- Draws a pipe tail against the end of a valve, and lets a fitter undo the joint without turning the pipe.
- Datum: the valve's end face; the tail lies below it.
- Valve: brass, male thread M48 × 2 over the last 14 mm. A hexagon for a second spanner begins 23 mm above the datum.
- Tail: brass, 40 mm outside, with a flange 45 mm across and 4 mm thick against the datum. The nut goes on from the tail's lower end.
- Seal: an O-ring in the tail's face, 36 mm outside.
- Pressure: 10 bar in service, 15 bar on test.
- A foam cover goes over the joint; keep within 67 mm across.
- Cold water inside, condensation possible. 7,200 a year.

At 7,200 a year, a nut turned from hexagon bar needs no milling: the bar's own flats take the spanner. The bar is free-cutting brass C360, 55 mm across flats and 63.5 mm across corners, which fits under the cover. Brass also avoids a corrosion couple with the valve and tail.

The thread is 12 mm long, six turns, and ends in a 4 mm relief so that the tool can run out. The 45 mm flange passes through the thread's core of about 45.8 mm. Below it a 4 mm lip with a 40.5 mm bore slides over the tail and pulls on the flange.

At 15 bar the water pushes the joint apart with 1.5 × 0.785 × 36² = 1,530 N. The lip bears on 302 mm² of flange, so the pressure there is 5 MPa.

The nut is 20 mm long and ends 12 mm above the valve's end face. That leaves 11 mm to the second hexagon, so both spanners fit side by side.

The model, in OpenSCAD:

```openscad
// Union nut. The origin lies on the axis, 78 mm above the valve's end face; z points up.

$fn = 96;

BODY_END = 78;
THREAD = 48;
NUT_HEX = 55;
NUT_TOP = BODY_END - 12;
NUT_LIP = 4;
TAIL = 40;
TAIL_FLANGE_T = 4;
RELIEF_W = 4;
eps = 0.01;

// A ring or shaft about z, from its [diameter, z] corners.
module turned(corners) {
    rotate_extrude()
        polygon([for (c = corners) [c[0] / 2, c[1]]]);
}

// Hexagon bar with its corners turned off at 30 degrees.
module hexagon(flats, start, end) {
    corners = 1.2 * flats;
    fall = (corners - flats) / 2 * tan(30);
    intersection() {
        translate([0, 0, start])
            cylinder(h = end - start, d = flats / cos(30), $fn = 6);
        turned([[0, start], [corners, start], [corners, end - fall], [flats, end], [0, end]]);
    }
}

NUT_FLOOR = BODY_END + TAIL_FLANGE_T;
NUT_INSIDE = [
    [0, eps - NUT_TOP],
    [THREAD, eps - NUT_TOP],
    [THREAD, RELIEF_W - NUT_FLOOR],
    [THREAD + 0.5, RELIEF_W - NUT_FLOOR],
    [THREAD + 0.5, -NUT_FLOOR],
    [TAIL + 0.5, -NUT_FLOOR],
    [TAIL + 0.5, -NUT_FLOOR - NUT_LIP - eps],
    [0, -NUT_FLOOR - NUT_LIP - eps]
];

module nut() {
    difference() {
        hexagon(NUT_HEX, -NUT_FLOOR - NUT_LIP, -NUT_TOP);
        turned(NUT_INSIDE);
    }
}

nut();
```
